Needed: the front closure of a robot's wrist housing, which also holds the spindle's bearing in place. Datum: the housing's front face and the spindle axis.

- Housing face: about 88 mm wide (43 right, 45 left) and 90 mm high; its left corners are rounded by 20 mm, its right ones are almost square, and all four can be tapped.
- The bearing's outer ring, 76 mm, stands 2 mm out of the face and must be clamped.
- An O-ring, 79 mm inside, lies in a groove in the face.
- The spindle is 65 mm here and takes a 65 x 72 x 4 mm lip seal.
- From 11 mm ahead of the face, an 86 mm collar turns with the spindle.
- To the right, a fixed ring begins 44 mm from the spindle axis.
- Oil inside, dust outside.
- Yearly number: 1,500.

Clamping, centring and sealing all happen round one axis, so I mill the cap from 6061 plate with the recess and the seal's seat bored in one set-up.

It is 9.8 mm thick. The bearing ring enters a 76 mm recess 1.8 mm deep, which centres the cap. Since the ring stands 2 mm proud, the cap presses on the ring and stays 0.2 mm off the housing. The clamping is therefore certain, and the O-ring bridges the gap.

The seal sits in a 72 mm bore behind a 2 mm lip with a 67 mm opening. The front face ends 1 mm short of the turning collar.

Four M4 screws stand in the corners on a 95 mm circle. Their 7 mm heads clear the collar by 1 mm, so they need no counterbores. The outline follows the housing, except at the two right corners: the cap rounds them by 20 mm too, and the housing's squarer corners stand out about 8 mm beyond it, outside the O-ring. It passes the fixed ring on the right by 1 mm. Paint finishes it.

CAD program (CadQuery, mm):

```python
"""Wrist cap. x runs forward along the spindle axis, and the housing's front face is at x = 50; y runs to the left, z up."""

import cadquery as cq

LEAD = 0.5  # lead-in chamfer
BREAK = 0.5  # chamfer of the cut edges that a hand meets
PROUD, NIP = 2, 0.2  # a clamped outer ring stands proud of its seat and centres its retainer, which stays clear of the housing
CLEAR = {3: 3.4, 4: 4.5, 5: 5.5, 6: 6.6, 8: 9, 10: 11, 12: 13.5, 16: 18}

THIN_BEARING_W = 8
EAR_FACE = 43
J6_BEARING_X = 44
CAP_FRONT = 60
J6_SHOULDER = J6_BEARING_X + THIN_BEARING_W
WRIST_FRONT = J6_SHOULDER - PROUD
CAP_BACK = WRIST_FRONT + NIP

plate = (
    cq.Workplane("YZ", origin=(CAP_BACK, 1, 0))
    .rect(2 * EAR_FACE + 2, 90)
    .extrude(CAP_FRONT - CAP_BACK)
    .edges("|X").fillet(20)
    .faces(">X").edges().chamfer(BREAK)
)

# Round seats, as (x, radius) from the back to the front
seats = (
    cq.Workplane("XY")
    .polyline([
        (CAP_BACK, 0),
        (CAP_BACK, 76 / 2 + LEAD),
        (CAP_BACK + LEAD, 76 / 2),
        (J6_SHOULDER, 76 / 2),
        (J6_SHOULDER, 72 / 2 + LEAD),
        (J6_SHOULDER + LEAD, 72 / 2),
        (CAP_FRONT - 2, 72 / 2),
        (CAP_FRONT - 2, 67 / 2),
        (CAP_FRONT + 1, 67 / 2),
        (CAP_FRONT + 1, 0),
    ])
    .close()
    .revolve(360, (0, 0, 0), (1, 0, 0))
)

# Clearance holes on the bolt circle
bolt_holes = (
    cq.Workplane("YZ", origin=(WRIST_FRONT - 0.5, 0, 0))
    .polarArray(95 / 2, 45, 360, 4)
    .circle(CLEAR[4] / 2)
    .extrude(CAP_FRONT - WRIST_FRONT + 1)
)

result = plate.cut(seats).cut(bolt_holes)
```
